This hub joins a chain wheel to two track sprockets and lets them turn together on a fixed 25 mm axle. From the inner bearing's outside face, two 25 × 47 × 12 mm bearings lie at 0 to 12 and 106 to 118 mm, the 20 mm thick sprockets are centred at 28 and 92 mm, and the 5.8 mm chain wheel at 118 mm, with a 13.1 mm spacer ring before it. On the axle, a tube of 30 mm diameter and 94 mm length is clamped between the bearings' inner rings. All these discs have 66.3 mm bores and five 9 mm holes on a 90 mm circle; a loose guide ring of 108.6 mm bore fills the gap between the sprockets. Peak torque is 175 N·m, with 2,060 N of chain pull and 1,700 N of track pull, outdoors in mud. The yearly need is 200.

Everything is concentric and the number is small, so the hub is turned from 6061-T6 bar and anodised. A drum of 108 mm diameter and 44 mm width sets the sprockets' distance and gives the guide ring its seat. On either side, 66 mm pilots centre the discs.

The five holes are drilled 6.8 mm right through the drum and tapped M8 from both faces, 19 mm deep, so one row of holes holds the discs on both sides. At peak torque each screw position passes 175 / 0.045 / 5 = 780 N, which friction under the clamped discs can carry.

The bearing seats are bored to 46.97 mm for a press fit. The inner seat is 12.2 mm deep, which leaves 0.2 mm so that the two shoulders don't squeeze the bearings against each other. Between the seats the bore is 40 mm. Outside each bearing, 9.5 mm of wall remains.

CAD program (CadQuery, mm):

```python
"""Drive hub."""

import cadquery as cq

EDGE = 0.5  # lead-in chamfer
BEARING_PRESS = 0.03
TAP_DRILL = {6: 5, 8: 6.8, 10: 8.5, 12: 10.2}
TRACK_X = 280
LUG_ROW = 32
SPROCKET_T = 20
SWING_X = 208
END_PLAY = 0.2
BEARING_D = 47
BEARING_W = 12
HUB_BORE = 40
RING_L = 12
SPAN = 118
HUB_X, HUB_PILOT, DRUM_D, DRUM_W, HUB_PCD, HUB_SCREWS = SWING_X + RING_L, 66, 108, 2 * LUG_ROW - SPROCKET_T, 90, 5
HUB_TAP = 19
CHAIN_X = 338
TOOTH_W = 5.8
JACK_END = CHAIN_X + TOOTH_W / 2

DRUM = (TRACK_X - DRUM_W / 2 - HUB_X, TRACK_X + DRUM_W / 2 - HUB_X)


def drive_hub_blank():
    seat, end = BEARING_D - BEARING_PRESS, JACK_END - HUB_X
    drum = (
        cq.Workplane("XY", origin=(0, 0, DRUM[0]))
        .circle(DRUM_D / 2)
        .extrude(DRUM_W)
        .edges("%CIRCLE")
        .chamfer(EDGE)
    )
    bore = cq.Workplane("XY").circle(HUB_BORE / 2).extrude(end)
    lower_seat = cq.Workplane("XY").circle(seat / 2).extrude(BEARING_W + END_PLAY)
    upper_seat = (
        cq.Workplane("XY", origin=(0, 0, SPAN - BEARING_W))
        .circle(seat / 2)
        .extrude(end - (SPAN - BEARING_W))
    )
    return (
        cq.Workplane("XY")
        .circle(HUB_PILOT / 2)
        .extrude(end)
        .edges("%CIRCLE")
        .chamfer(1)
        .union(drum)
        .cut(bore)
        .cut(lower_seat)
        .cut(upper_seat)
        .faces("<Z or >Z")
        .edges(cq.selectors.RadiusNthSelector(0))
        .chamfer(EDGE)
    )


def hub_holes(diameter, z, depth):
    return (
        cq.Workplane("XY", origin=(0, 0, z))
        .polarArray(HUB_PCD / 2, 0, 360, HUB_SCREWS)
        .circle(diameter / 2)
        .extrude(depth)
    )


result = (
    drive_hub_blank()
    .cut(hub_holes(TAP_DRILL[8], DRUM[0], DRUM_W))
    .cut(hub_holes(8, DRUM[0], HUB_TAP))
    .cut(hub_holes(8, DRUM[1], -HUB_TAP))
)
```
